A robot's chest rises 250 mm on a column, and a cable chain inside the column carries its leads. One bracket holds the chain's fixed end and an identical one its moving end; each stands on a flat horizontal plate.

- Chain end: a flat, upright face, 24 mm wide, with two M3 screws side by side, 13 mm apart and 47 mm above the plate. The end link reaches from 35 to 55 mm above the plate.
- Plate: two M3 threads, 13 mm apart, on the side away from the chain, 14.5 mm behind the chain's mounting face. Their screws go in from above.
- A bearing housing stands beside the bracket, its face 12.5 mm from the bracket's centreline. Don't touch it.
- As the chest rises, the moving end's plate passes behind the fixed bracket's upright, its edge 6 mm behind the chain's mounting face. Neither the upright nor the chain's screws may touch it.
- Load: the chain and its leads, under 5 N in any direction, at 30 mm/s.
- Dry, indoors. Ten a year.

Two flat faces at right angles, a small load and ten pieces a year call for an angle of bent sheet. I laser-cut it from 3 mm aluminium 5052, which bends without cracking at the 4 mm inside radius, and fold it once.

The upright is 55 mm high, level with the end link's top. Its two holes are tapped M3, so the chain is screwed on from its own side and no nut has to be held inside the column. Three millimetres give six turns of thread. The chain's screws are M3 x 6: through the end link's 1.5 mm wall they reach 4.5 mm behind the mounting face, which leaves 1.5 mm to the passing plate, so longer ones mustn't be used. The foot is 22 mm long and has 3.4 mm clearance holes; the screw heads lie clear of the bend.

The strip is 24 mm wide, as the chain is, which leaves 0.5 mm to the bearing housing. At 5 N, 47 mm up, the bending stress is 5 x 47 / (24 x 3² / 6) = 6.5 MPa, so no rib is needed. The bracket is symmetrical about its centreline, so turning it round serves the other end.

The part in CadQuery (millimetres):

```python
"""Chain bracket. It stands on the plate at z = 0, its centreline is y = 0, and the chain's mounting face is at x = 20.5."""

import cadquery as cq

CLEAR = {2: 2.2, 2.5: 2.7, 3: 3.4, 4: 4.5, 5: 5.5, 6: 6.6}
CHAIN = dict(width=24, height=15, radius=28)
BRACKET_T, BRACKET_R, BRACKET_FOOT, BRACKET_H, BRACKET_SCREW_X, BRACKET_SCREW_PITCH, CHAIN_SCREW_IN = 3, 4, 22, 55, 6, 13, 8
BRACKET_X = CHAIN["radius"] - CHAIN["height"] / 2
BOTH = (-1, 1)

x = BRACKET_X
chain_screws = [(s * BRACKET_SCREW_PITCH / 2, BRACKET_H - CHAIN_SCREW_IN) for s in BOTH]
bracket_screws = [(BRACKET_SCREW_X, t * BRACKET_SCREW_PITCH / 2) for t in BOTH]

bracket = (
    cq.Workplane("XZ")
    .moveTo(x - BRACKET_FOOT, 0)
    .lineTo(x - BRACKET_R - BRACKET_T, 0)
    .tangentArcPoint((x, BRACKET_R + BRACKET_T), relative=False)
    .lineTo(x, BRACKET_H)
    .lineTo(x - BRACKET_T, BRACKET_H)
    .lineTo(x - BRACKET_T, BRACKET_T + BRACKET_R)
    .tangentArcPoint((x - BRACKET_T - BRACKET_R, BRACKET_T), relative=False)
    .lineTo(x - BRACKET_FOOT, BRACKET_T)
    .close()
    .extrude(CHAIN["width"] / 2, both=True)
)
bracket = bracket.cut(
    cq.Workplane("XY").pushPoints(bracket_screws).circle(CLEAR[3] / 2).extrude(BRACKET_T)
)
bracket = bracket.cut(
    cq.Workplane("YZ", origin=(x - BRACKET_T, 0, 0)).pushPoints(chain_screws).circle(3 / 2).extrude(BRACKET_T)
)

result = bracket
```
